Close the centre of a mower's wheel, over the nut. The owner fits the piece by hand and must be able to get it off again with a flat screwdriver, without breaking it.

The datum is the seat in the wheel's trim, z outward. The recess above the seat is 37 mm across and 2.2 mm deep. Below the seat the bore is 32.6 mm across, with a chamfered mouth 33.8 mm wide, and it ends in a square edge at z = −6. Behind that edge there is room to z = −15, outside a diameter of 17 mm. The shaft's end, 8 mm across, comes up to z = −2.8.

Mud, wet grass, sun and vibration; no load beyond knocks. We fit two per mower, so 60,000 a year.

It has to snap in and come out repeatedly, so I use PP, which bends without cracking, and mould it in one piece.

The disc is 36.6 mm across and fills the recess. Four fingers, about 6.5 mm wide and 1.2 to 1.4 mm thick, go down the bore. Their barbs reach 0.4 mm behind the edge. To pass the bore a finger bends 0.4 mm over some 6.4 mm, a strain of 1.5 × 1.4 × 0.4 / 6.4² = 2%, which PP takes.

The barbs' backs slope at 45° rather than square, so a pull on the rim folds the fingers inward. The rim has a notch for the screwdriver. Cut 1.2 mm deep and straight through the rim, it would land the blade on the seat, with no lip to lift. So it stands a quarter turn from the fingers, goes 2 mm deep, and runs on another 2 mm under the disc as a pocket 1 mm high. It is 5 mm wide, for a blade of 4 × 0.8 mm, which slips in at about 50° to the face, levers on the recess's edge and lifts a lip 1.4 mm thick. The pocket leaves a slit of about 1 mm into the bore. Water can enter there, as it does through the windows between the trim's spokes. The slope meets the edge just below z = −6, which leaves almost no play to rattle. The underside stays 3 mm clear of the shaft's end. Two slides in the mould form the necks behind the barbs.

The model, in CadQuery:

```python
"""Hub cap. Four fingers snap behind the edge in the wheel's trim; the backs of their barbs slope at 45 degrees, so that it can be prised off."""

import math
import cadquery as cq

CAP_R = 18.3
CAP_GRIP = 6
CAP_BARB = 0.4


def slope(angle):
    return math.tan(math.radians(angle))


neck, barb, back = CAP_R - 2.2, CAP_R - 2 + CAP_BARB, -CAP_GRIP + 0.15
cap = (
    cq.Workplane("XZ")
    .polyline([(0, 1.8), (12, 1.8), (13.5, 2.4), (CAP_R - 0.8, 2.4), (CAP_R, 1.6), (CAP_R, 0), (neck, 0), (neck, back),
               (barb, back - barb + neck), (barb, back - 1), (neck - 0.4, back - 3.2), (neck - 1.2, back - 3.2), (neck - 1.4, 0.2), (0, 0.2)])
    .close()
    .revolve(360, (0, 0, 0), (0, 1, 0))
)

# The slots that leave the fingers
for x, wide in ((-14, 12), (0, 3), (14, 12)):
    top, bottom = wide / 2, wide / 2 + 10 * slope(1)
    slot = (
        cq.Workplane("XZ")
        .polyline([(x - top, 0), (x + top, 0), (x + bottom, -10), (x - bottom, -10)])
        .close()
        .extrude(20, both=True)
    )
    cap = cap.cut(slot)

# The screwdriver's notch, clear of the fingers, and its pocket under the disc, which leaves a lip to lift by
cap = cap.cut(cq.Workplane("XY").box(4, 5, 4).translate((CAP_R, 0, 1)))
cap = cap.cut(cq.Workplane("XY").box(3, 5, 2).translate((CAP_R - 2.5, 0, 0)))

result = cap
```
